Needed: 6,000 left-hand propellers a year for a flooded underwater thruster that must push about 13 N ahead and nearly as much astern, from 0.095 N m at 6,000 rpm. It turns in a bore that widens from 60.3 mm at z = 0 to 60.8 mm at z = 17 and, seen from its free end, goes anticlockwise to drive water toward that end. It mounts on a motor 28 mm across that fills the axis up to a flat seat at z = 17, z pointing to the free end; a fixed hub lies below z = −6. The seat has two M2.5 threads 9.7 mm off the axis and 6 mm deep, two 5 mm water holes 8.5 mm off the axis and a quarter turn on, and a shaft head 6.5 mm across and 1.5 mm high.

The motor fills the axis up to the seat, so the hub is a cup that slips over it and the blades stand round the motor. That keeps the thruster short. A pointed spinner, 30 mm long, closes the flow behind.

Three blades reach 57.6 mm across, which leaves about 1.5 mm to the bore. Their pitch is 36 mm. Since it works both ways, the section is the same at both edges: rounded, 0.8 mm thick, and about 2 mm at the thickest near the root. One blade carries about 4.3 N, only a few MPa at its root.

Glass-filled PBT, injection moulded, is stiff and takes up little water. The blade edges are as thin as the mould will fill. The mould is a plain one in two parts. Above and between the blades the hub widens from 31.8 mm across at z = 17 to 32.4 mm at z = 0, which frees the steel on the spinner's side. Under each blade the steel must draw toward z = 0, and that slope would catch it by 0.1 to 0.2 mm. So there the hub's outside narrows toward z = 0 instead, to 31.7 mm across, which leaves 1.45 mm of wall.

Two M2.5 x 8 screws sit in wells through the spinner on 3.2 mm of floor, so 4.8 mm of each is in the thread. Two 3 mm holes over the motor's water holes let the cooling flow out through the spinner.

The model, in FreeCAD:

```python
"""Left propeller."""

import math
import FreeCAD as App
import Part
from FreeCAD import Vector

DRAFT = 0.6
BELL_R = 14
BASE_TOP = 17
PROP_R, PROP_HUB_R, PROP_TIP, BLADES, PROP_PITCH = 28.8, 16, 47, 3, 36  # 13 N for 0.095 N m at 6000 rpm
BLADE = ((12.5, 15, 2.2), (18, 19, 1.9), (24, 20, 1.5), (29.5, 13, 1.2))  # sections: radius, width, thickness
BLADE_Z, BLADE_EDGE = 8.5, 0.8  # the rounded edge is the least that fills
PROP_SCREW_R, PROP_FLOOR = 9.7, 3.2
FLUSH_R = 8.5
BLEED_D = 3

ORIGIN, Z_AXIS = Vector(0, 0, 0), Vector(0, 0, 1)


def turned(*outline):
    """A solid of revolution about z through (radius, z) corners."""
    points = [Vector(r, 0, z) for r, z in outline]
    return Part.Face(Part.makePolygon(points + points[:1])).revolve(ORIGIN, Z_AXIS, 360)


def peg(x, y, d, tip, root):
    """A drafted round boss or core pin along z, d across at its tip."""
    grow = abs(root - tip) * math.tan(math.radians(DRAFT))
    return turned((0, tip), (d / 2, tip), (d / 2 + grow, root), (0, root)).translated(Vector(x, y, 0))


def fin(x0, x1, y0, y1, tip, root):
    """A drafted rib or slot along z that covers that rectangle at its tip."""
    x0, x1 = sorted((x0, x1))
    y0, y1 = sorted((y0, y1))
    grow = abs(root - tip) * math.tan(math.radians(DRAFT))
    wires = []
    for z, g in ((tip, 0), (root, grow)):
        corners = [
            Vector(x0 - g, y0 - g, z),
            Vector(x1 + g, y0 - g, z),
            Vector(x1 + g, y1 + g, z),
            Vector(x0 - g, y1 + g, z),
        ]
        wires.append(Part.makePolygon(corners + corners[:1]))
    return Part.makeLoft(wires, True, True)


def ogive(r, foot, tip, full):
    """A pointed cone along z; full is its radius half way up, as a share of r."""
    side = Part.Arc(Vector(r, 0, foot), Vector(r * full, 0, (foot + tip) / 2), Vector(0.9, 0, tip)).toShape()
    rest = Part.makePolygon([Vector(0.9, 0, tip), Vector(0, 0, tip), Vector(0, 0, foot), Vector(r, 0, foot)])
    return Part.Face(Part.Wire([side] + rest.Edges)).revolve(ORIGIN, Z_AXIS, 360)


def spinner(wall=0):
    return ogive(PROP_HUB_R - 0.1 - wall, BASE_TOP, PROP_TIP - 2 * wall, 0.7)


def cone_bosses(within, r, d, seat, root):
    """Two screw bosses inside a cone, each tied to its wall."""
    posts = [peg(side * r, 0, d, seat, root).fuse(fin(side * r, side * 18, -d / 3, d / 3, seat, root)) for side in (1, -1)]
    return [within.common(post.removeSplitter()) for post in posts]


def blade_section(r, wide, thick, hand):
    """A blade's section at that radius: u runs along the chord, v across it."""
    rise = math.atan(PROP_PITCH / (2 * math.pi * r))
    c, s = math.cos(rise), hand * math.sin(rise)

    def at(u, v):
        return Vector(r, u * c - v * s, BLADE_Z + u * s + v * c)

    x, y = wide / 2, BLADE_EDGE / 2
    edges = []
    for way in (1, -1):
        edges.append(Part.Arc(at(-way * x, way * y), at(0, way * thick / 2), at(way * x, way * y)).toShape())
        edges.append(Part.Arc(at(way * x, way * y), at(way * (x + 0.8 * y), 0), at(way * x, -way * y)).toShape())
    return Part.Wire(edges)


def blade(hand):
    """A foil that is alike at both edges, since it drives both ways."""
    sections = [blade_section(r, wide, thick, hand) for r, wide, thick in BLADE]
    foil = Part.makeLoft(sections, True, False, False, 8)
    ring = turned((PROP_HUB_R - 1, 0), (PROP_R, 0), (PROP_R, BASE_TOP), (PROP_HUB_R - 1, BASE_TOP))
    return foil.common(ring.rotated(ORIGIN, Z_AXIS, 180))


def blade_relief(hand):
    """What the hub gives up under a blade, so that it narrows toward z = 0, the way the mould draws there."""
    # the top runs inside the blade's root, and just past its edges
    outline = ((-9, 0), (9, 0), (8.3, BLADE_Z + hand * 3.4), (-8.3, BLADE_Z - hand * 3.4))
    points = [Vector(0, y, z) for y, z in outline]
    block = Part.Face(Part.makePolygon(points + points[:1])).extrude(Vector(PROP_HUB_R + 1, 0, 0))
    core = turned((0, 0), (PROP_HUB_R - 0.15, 0), (PROP_HUB_R, BASE_TOP), (0, BASE_TOP))
    return block.cut(core.rotated(ORIGIN, Z_AXIS, 180))


hand = -1

prop = spinner().cut(spinner(1.7))
prop = prop.fuse(turned((BELL_R + 0.4, 0), (PROP_HUB_R + 0.2, 0), (PROP_HUB_R - 0.1, BASE_TOP), (BELL_R + 0.2, BASE_TOP)))
prop = prop.removeSplitter()
for boss in cone_bosses(spinner(0.8), PROP_SCREW_R, 7.4, BASE_TOP, PROP_TIP):
    prop = prop.fuse(boss).removeSplitter()
for side in (1, -1):
    prop = prop.cut(peg(side * PROP_SCREW_R, 0, 4.9, BASE_TOP + PROP_FLOOR, PROP_TIP))
    prop = prop.cut(Part.makeCylinder(2.8 / 2, PROP_TIP, Vector(side * PROP_SCREW_R, 0, 0)))
    prop = prop.cut(Part.makeCylinder(BLEED_D / 2, PROP_TIP, Vector(0, side * FLUSH_R, 0)))

angles = [i * 360 / BLADES for i in range(BLADES)]
relief = blade_relief(hand)
for angle in angles:
    prop = prop.cut(relief.rotated(ORIGIN, Z_AXIS, angle))
foil = blade(hand)
for angle in angles:
    prop = prop.fuse(foil.rotated(ORIGIN, Z_AXIS, angle))

result = prop.removeSplitter()
Part.show(result)
```
